A bimetal switch must sense when a braking resistor's heating element is overloaded for long. This part holds the switch on the element and leads heat to it.

- Element: a round cement coat, 68.4 mm across, ±1 %, at about 395 °C. Mica inside it covers 76 mm of length and must reach 20 mm past each edge of the part.
- The coat hardly grows when it heats up.
- Switch: flat cap 16.2 mm across, two M3 screws at 24 mm, 22 mm tall. It opens at 180 °C and should sit near 165 °C at rated load.
- An equal element lies 90 mm to one side; the mounting surface is 65 mm below the axis. The switch belongs between them, in the incoming air.
- The part is earthed through an M4 ring lug.
- Quantity: 2,000 a year.

The coat is over 200 K too hot for the switch, so the band grips the element and carries the switch on an extended ear.

It is 0.8 mm stainless 430, cut flat, bent and rolled. The width is 36 mm: 76 mm of mica less 20 mm at each side.

Two M3 screws draw the ears together, each over a coil spring of 35 N, so the band stays tight as it grows. The ears stand 6.4 mm apart. Beside the screws' nuts 4 mm stays open, which covers the 2.1 mm that a 1 % larger or smaller coat changes the girth.

The ears lean 45° toward the other element. The inner one then turns straight down into a seat 21 mm long, with the switch holes 9.5 mm below the bend. That distance sets the switch temperature and has to be confirmed in a heat run. A 16 mm tail sheds some heat and takes the earth lug.

The model, in OpenSCAD:

```openscad
// Switch band. The origin is on the element's axis, at the middle of the band's width.
// Drawn with the ears along -Y. Fitted, it is turned 45 degrees clockwise, seen from +Z:
// then -Y is down, the other element lies toward -X and the seat hangs straight down.

$fn = 180;
eps = 0.01;

CLEAR_3 = 3.4;  // clearance holes, ISO 273
CLEAR_4 = 4.5;
TUBE_D = 60;
WIRE = 1.2;
BAND_T = 1;
BAND_OPEN = 12;  // degrees from the slit to the end of the ring
CEMENT = 2;  // over the wire
COAT_D = TUBE_D + 2 * (WIRE + CEMENT);
COLLAR_D = COAT_D + 2 * BAND_T;
SWITCH_BAND_W = 36;
SWITCH_BAND_T = 0.8;
SWITCH_SCREW = 41;
SWITCH_EAR = 46;
SWITCH_LEAN = 45;
EAR_FACE = 4;  // from the slit's middle: 4 stays open beside the nuts, for the scatter of the girth
SEAT_DROP = 9.5;  // sets the heat path: the switch is near 165 C at rated power in air of 40 C, and opens near 115% of it
SEAT_L = 21;
TAIL_L = 16;  // the tail cools the seat and takes its earth lead
TAIL_SCREW = 10;
THERMOSTAT_PITCH = 24;  // between the screws
SIDES = [-1, 1];

// On the band's middle line: where the ring ends, and where its tangent meets the ear.
RING_R = (COLLAR_D + SWITCH_BAND_T) / 2;
EAR_X = EAR_FACE - SWITCH_BAND_T / 2;
END = [RING_R * sin(BAND_OPEN), -RING_R * cos(BAND_OPEN)];
KNEE = [EAR_X, END[1] - (END[0] - EAR_X) * tan(BAND_OPEN)];
SEAT = [-EAR_X, -SWITCH_EAR];  // where the inner ear turns down into the seat

function heading(a, b) = atan2(b[1] - a[1], b[0] - a[0]);
function left(h) = [-sin(h), cos(h)];

// The rounded corner b of a path from a to c, shifted by w to the left.
function bend(a, b, c, r, w) =
    let (h = heading(a, b),
         turn = (heading(b, c) - h + 540) % 360 - 180,
         s = sign(turn),
         centre = b - r * tan(abs(turn) / 2) * [cos(h), sin(h)] + s * r * left(h),
         n = ceil($fn * abs(turn) / 360))
    [for (i = [0:n]) centre + (w - s * r) * left(h + turn * i / n)];

// A path with rounded corners, shifted by w to the left.
function rounded(p, r, w) =
    let (n = len(p) - 1)
    concat(
        [p[0] + w * left(heading(p[0], p[1]))],
        [for (i = [1:n - 1]) each bend(p[i - 1], p[i], p[i + 1], r, w)],
        [p[n] + w * left(heading(p[n - 1], p[n]))]
    );

function on_seat(x, y) =
    SEAT + [x * cos(SWITCH_LEAN) - y * sin(SWITCH_LEAN),
            x * sin(SWITCH_LEAN) + y * cos(SWITCH_LEAN)];

// One face of the strip, from the tip of the outer ear round the ring to the end of the tail.
function strip_side(w) =
    let (r = 1.5 * SWITCH_BAND_T, sweep = 360 - 2 * BAND_OPEN)
    concat(
        rounded([[EAR_X, -SWITCH_EAR], KNEE, END], r, w),
        [for (i = [1:$fn - 1])
            let (a = BAND_OPEN - 90 + sweep * i / $fn)
            (RING_R - w) * [cos(a), sin(a)]],
        rounded([[-END[0], END[1]], [-KNEE[0], KNEE[1]], SEAT,
                 on_seat(0, -SEAT_L), on_seat(TAIL_L, -SEAT_L)], r, w)
    );

// A slit ring with two ears. The ear at -x runs on into the seat and the tail.
module band() {
    inner = strip_side(SWITCH_BAND_T / 2);
    outer = strip_side(-SWITCH_BAND_T / 2);
    linear_extrude(SWITCH_BAND_W, center = true)
        polygon(concat(inner, [for (i = [len(outer) - 1:-1:0]) outer[i]]));
}

module seat_frame() {
    translate([SEAT[0], SEAT[1], 0])
        rotate(SWITCH_LEAN)
            children();
}

difference() {
    band();

    // screws through both ears
    for (s = SIDES)
        translate([0, -SWITCH_SCREW, s * THERMOSTAT_PITCH / 2])
            rotate([0, 90, 0])
                cylinder(d = CLEAR_3, h = 2 * (EAR_FACE + eps), center = true);

    seat_frame() {
        // thermostat screws
        for (s = SIDES)
            translate([0, -SEAT_DROP, s * THERMOSTAT_PITCH / 2])
                rotate([0, 90, 0])
                    cylinder(d = CLEAR_3, h = 2 * SWITCH_BAND_T, center = true);

        // earth lead
        translate([TAIL_SCREW, -SEAT_L, 0])
            rotate([90, 0, 0])
                cylinder(d = CLEAR_4, h = 2 * SWITCH_BAND_T, center = true);
    }
}
```
